Please design the foot of our turbomolecular pump, 3,000 a year. Heights in mm from the foot plane, circles on the pump axis.

Above: a band seats at 54, bore 136, held by four M5 x 65 screws from below, tips at 105, on a 150 circle and two 6 mm dowels at radius 76. A grooved ring, bore 90, stands at 61. Inside: motor stator 48 x 28, top at 67; bearing holder 31.7 across, 12.5 to 26, flange 41 x 3.5 at its bottom; the rotor's 19.5 mm ring must land at 31.5, round an 11 mm shaft. Below: cover 66 x 4.5, spigot 41.8, M4 screws on a 55 circle; frame screws M8 on 80 x 120. Sides: outlet spigot 30 at height 21; G1/8 purge port to the motor; drive box 104 x 38 with a 70.5 x 31.5 board; sealed feedthrough 37 x 23.

It holds vacuum, carries away heat and must survive 2,600 Nm if the rotor seizes. Keep it light.

Nearly every neighbour meets this piece and it is also the vacuum wall, so I cut it from 6061-T6 bar: wrought metal doesn't leak through pores, and it conducts heat. It is turned first, in two chuckings, as the ledge parts the motor seat from the holder bore: motor seat and upper spigot from above, then the holder bore from below, with the piece trued on that spigot so that all three share one axis. Then it is milled on five axes.

The M5 heads sit in open notches at height 40, which lets 65 mm screws reach through the band. A ledge at 31.5 with a 14 mm hole passes the shaft and catches the rotor's ring. Gas falls down an 18 mm well that meets the 24 mm outlet bore; a second well, 15 mm, takes the motor leads to the feedthrough. The drive lies on a flat 63 mm from the axis, its board in a bay 7 mm deep, so heat has a short way into the metal.

A curved pocket 26 mm wide and 40 mm deep, open below, removes about 0.4 kg. Pocket corners are round for the cutter.

CAD program (build123d, mm):

```python
"""Base."""

from math import cos, radians, sin, tan
from build123d import *

BASE_H = 54
EDGE = 0.4
PLAY = 0.03
BASE_SPIGOT_R = 68
SPIGOT_H = 7
BOLT_R, BOLT_ANGLES = 75, (45, 135, 225, 315)
DOWELS = [(-76, 0), (76, 0)]
DOWEL_HOLE = (6.2, 9.5)
TAPS = {3: (0.5, 6.5), 4: (0.7, 9.5), 5: (0.8, 14.5), 8: (1.25, 16)}  # pitch and depth of blind threads
PURGE_ANGLE = 300
PURGE_Z = 35
PURGE_R = 80.5
G18_D = 9.73
PORT_TAP = 9.5
PORT_DEPTH = 11
PORT_SEAL_D = 13.4
PORT_SEAL_H = 1.15
SPOT_D = 20
GROOVE_W = {2: 2.7, 2.5: 3.3}  # by the O-ring's cord
BASE_R, FOOT_R, BASE_TOP = 82.5, 81, 67
RIB_ZS, RIB_W, RIB_DEPTH = (2.5, 5, 8, 11, 14, 17, 20.5, *range(24, 53, 4)), 1.2, 1
NOTCH_W, NOTCH_TOP, LEDGE_Z, LEDGE_TOP = 13, 40, 6, 8.5
OUTLET_Y = 66
OUTLET_Z = 21
OUTLET_BORE_R = 12
OUTLET_SPIGOT_R = 15
OVAL_W = 38
OVAL_FLANK = 40
OVAL_END_R = 11
OVAL_SIDE_R = 39
OVAL_GAP = 1
OUTLET_SCREWS = [(-24, 0), (24, 0)]
WELLS, WELL_Z = [((0, -34.5), 18), ((-32, 16), 15)], 13  # for the gas and for the motor leads
OUTLET_DEPTH, PURGE_DEPTH, FEED_DEPTH = 31, 60.5, 20  # of the cross bores
POCKET_R, POCKET_W, POCKET_H, POCKET_FROM, POCKET_TO = 50, 26, 40, -25, 115  # lightens the base from below
ANCHORS = [(x, y) for x in (-40, 40) for y in (-60, 60)]  # M8, for a frame or feet
COOLER_Y, COOLER_SCREWS = 76, [(x, z) for x in (-18, 18) for z in (10, 30)]  # flat with M4 for a fan or water block
MOTOR_R = 24
MOTOR_Z = 39
COVER_R = 33
COVER_Z = 5
COVER_SPIGOT_R = 21
COVER_BOLT_R = 27.5
HOLDER_R = 16
HOLDER_Z = 12.5
HOLDER_H = 13.5
HOLDER_FLANGE_T = 3.5
RING_ROOM = 1.5
CATCH_R = 7
CATCH_Z = 31.5
INNER_BORE_R = 45
FLAT_X, DRIVE_Z = 63, 20.5
PANEL_SCREWS = [(-44.5, 12.5), (44.5, 12.5), (-41.5, -12.5), (41.5, -12.5)]
BAY_W, BAY_H, BAY_DEPTH, BAY_CORNER = 72, 33, 7, 4.5
FEED_X = -WELLS[1][0][1]
FEED_L = 37
FEED_W = 23
FEED_R = 7
FEED_SEAT = BAY_DEPTH + 3
FEED_SCREWS = [(-14, 0), (14, 0)]
BOARD_SCREWS = [(x, y) for x in (-31, 31) for y in (-11.8, 11.8)]
DRIVE = Plane((-FLAT_X, 0, DRIVE_Z), (0, -1, 0), (-1, 0, 0)).location
OUTLET = Plane((0, -OUTLET_Y, OUTLET_Z), (1, 0, 0), (0, -1, 0)).location
FEED = DRIVE * Pos(FEED_X, 0, -FEED_SEAT)
FLIP = Rot(180, 0, 0)
UP, DOWN = (Align.CENTER, Align.CENTER, Align.MIN), (Align.CENTER, Align.CENTER, Align.MAX)
CUT = Mode.SUBTRACT


def radial(angle, r, z):
    """A frame whose z points away from the pump's axis."""
    return Rot(0, 0, angle) * Plane((r, 0, z), (0, 1, 0), (1, 0, 0)).location


def around(r, angles=BOLT_ANGLES):
    return [(r * cos(radians(a)), r * sin(radians(a))) for a in angles]


def outline(points):
    """A face through (x, y) or (x, y, corner radius)."""
    with BuildSketch() as sketch:
        Polygon(*[p[:2] for p in points], align=None)
        for x, y, r in (p for p in points if any(p[2:])):
            fillet(sketch.vertices().sort_by_distance((x, y, 0))[0], r)
    return sketch.face()


def turned(outside, inside, grooves=()):
    """Revolves the section between two profiles, less outside grooves (root radius, middle height, width)."""
    revolve(Plane.XZ * outline(outside + inside[::-1]), Axis.Z)
    for r, z, w in grooves:
        revolve(Plane.XZ * outline([(r, z - w / 2), (r + 4, z - w / 2), (r + 4, z + w / 2), (r, z + w / 2)]), Axis.Z, mode=CUT)


def bore(d, depth):
    Cylinder(d / 2, depth, align=DOWN, mode=CUT)


def tapped(d):
    """A blind thread, drilled three pitches deeper."""
    pitch, depth = TAPS[d]
    bore(d, depth)
    bore(round(d - pitch, 1), depth + 3 * pitch)


def gas_port(d, depth):
    """G1/8 with a seat for the plug's O-ring, and the passage behind it."""
    for size in ((PORT_SEAL_D, PORT_SEAL_H), (G18_D, PORT_TAP), (8.8, PORT_DEPTH), (d, depth)):
        bore(*size)


def oval(grow=0):
    """The outlet's foot: a rhombus with rounded corners."""
    flank = radians(OVAL_FLANK)
    r0, r1 = OVAL_END_R + grow, OVAL_SIDE_R + grow
    y = OVAL_W / 2 + grow - r1 + r1 / cos(flank)
    return [(y / tan(flank), 0, r0), (0, y, r1), (-y / tan(flank), 0, r0), (0, -y, r1)]


BASE_OUT = [(FOOT_R, 0), (BASE_R, BASE_H - EDGE), (BASE_R - EDGE, BASE_H), (BASE_SPIGOT_R - PLAY, BASE_H),
            (BASE_SPIGOT_R - PLAY, BASE_H + SPIGOT_H), (INNER_BORE_R + 0.04, BASE_H + SPIGOT_H),  # shrink fit
            (INNER_BORE_R + 0.04, BASE_TOP - 1), (INNER_BORE_R - EDGE, BASE_TOP)]
COVER_SEAL_R, JACK_FACE, HOLDER_ROOF = COVER_SPIGOT_R + GROOVE_W[2], HOLDER_Z + HOLDER_FLANGE_T + 0.5, HOLDER_Z + HOLDER_H + RING_ROOM
BASE_LOWER = [(COVER_R + 0.5, 0), (COVER_R + 0.5, COVER_Z), (COVER_SEAL_R, COVER_Z), (COVER_SEAL_R, COVER_Z + RING_ROOM),  # face seal
              (COVER_SPIGOT_R, COVER_Z + RING_ROOM), (COVER_SPIGOT_R, JACK_FACE), (HOLDER_R + 0.7, JACK_FACE), (HOLDER_R, JACK_FACE + 1.2),
              (HOLDER_R, HOLDER_ROOF), (CATCH_R, HOLDER_ROOF)]
BASE_UPPER = [(CATCH_R, CATCH_Z), (MOTOR_R - 3, CATCH_Z), (MOTOR_R - 3, MOTOR_Z), (MOTOR_R, MOTOR_Z), (MOTOR_R, BASE_TOP)]
BASE_GROOVE = (BASE_SPIGOT_R - 1.9, BASE_H + 3.8, GROOVE_W[2.5])
RIB_GROOVES = [(round(FOOT_R + (BASE_R - FOOT_R) * z / BASE_H - RIB_DEPTH, 1), z, RIB_W) for z in RIB_ZS]


def outlet_recess():
    """Follows the top of the outlet's foot and runs out at the floor."""
    (tip, _, r), top = oval(OVAL_GAP)[:2]
    x = tip - r / sin(radians(OVAL_FLANK)) + r
    y = (tip - x) * tan(radians(OVAL_FLANK))
    return [(x, -OUTLET_Z - 12, 0), (x, y, r), top, (-x, y, r), (-x, -OUTLET_Z - 12, 0)]


def base_pocket():
    with BuildSketch() as sketch:
        SlotArc(Edge.make_circle(POCKET_R, start_angle=POCKET_FROM, end_angle=POCKET_TO), POCKET_W)
    return sketch.face()


with BuildPart() as part:
    turned(BASE_OUT, BASE_LOWER + BASE_UPPER, [BASE_GROOVE, *RIB_GROOVES])
    for z0, z1 in ((0, LEDGE_Z), (LEDGE_TOP, NOTCH_TOP)):  # screw notches, a ledge across each
        with BuildSketch(Plane.XY.offset(z0)), PolarLocations(BOLT_R + NOTCH_W / 2, len(BOLT_ANGLES), BOLT_ANGLES[0]):
            SlotCenterToCenter(NOTCH_W, NOTCH_W)
        extrude(amount=z1 - z0, mode=CUT)
    with Locations(FLIP):
        with Locations(*around(BOLT_R)):
            CounterBoreHole(2.75, 4.5, LEDGE_TOP)
        with Locations((0, 0, -COVER_Z)), Locations(*around(COVER_BOLT_R)):
            tapped(4)
        with Locations(*ANCHORS):
            tapped(8)
    with Locations((0, 0, BASE_H)), Locations(*DOWELS):
        bore(*DOWEL_HOLE)
    with Locations(radial(90, COOLER_Y, 0)):
        Box(BASE_R, 2 * NOTCH_TOP, BASE_R, align=UP, mode=CUT)
        with Locations(*COOLER_SCREWS):
            tapped(4)
    extrude(base_pocket(), POCKET_H, (0, 0, 1), mode=CUT)
    for (x, y), d in WELLS:
        with Locations((x, y, BASE_TOP)):
            bore(d, BASE_TOP - WELL_Z)
    extrude(OUTLET * outline(outlet_recess()), BASE_R - OUTLET_Y, (0, -1, 0), mode=CUT)
    with Locations(OUTLET):
        bore(2 * OUTLET_SPIGOT_R, SPIGOT_H + 0.5)
        bore(2 * OUTLET_BORE_R, OUTLET_DEPTH)
        Cone(OUTLET_SPIGOT_R, OUTLET_SPIGOT_R + 0.6, 0.6, align=DOWN, mode=CUT)
        with Locations(*OUTLET_SCREWS):
            tapped(4)
    with Locations(radial(PURGE_ANGLE, PURGE_R, PURGE_Z)):
        Cylinder(SPOT_D / 2, 3, align=UP, mode=CUT)
        gas_port(5.5, PURGE_DEPTH)
    with Locations((-FLAT_X, 0, 0)):  # flat and bay for the drive
        Box(BASE_R, 2 * BASE_R, NOTCH_TOP, align=(Align.MAX, Align.CENTER, Align.MIN), mode=CUT)
    with BuildSketch(DRIVE):
        RectangleRounded(BAY_W, BAY_H, BAY_CORNER)
    extrude(amount=-BAY_DEPTH, mode=CUT)
    with Locations(DRIVE), Locations(*PANEL_SCREWS):
        tapped(3)
    with Locations(DRIVE * Pos(0, 0, -BAY_DEPTH)), Locations(*BOARD_SCREWS):
        tapped(3)
    with BuildSketch(FEED):
        SlotOverall(FEED_L + 1, FEED_W + 1)
    extrude(amount=FEED_SEAT, mode=CUT)
    with Locations(FEED):
        bore(2 * FEED_R, FEED_DEPTH)
        with Locations(*FEED_SCREWS):
            tapped(3)

result = part.part
```
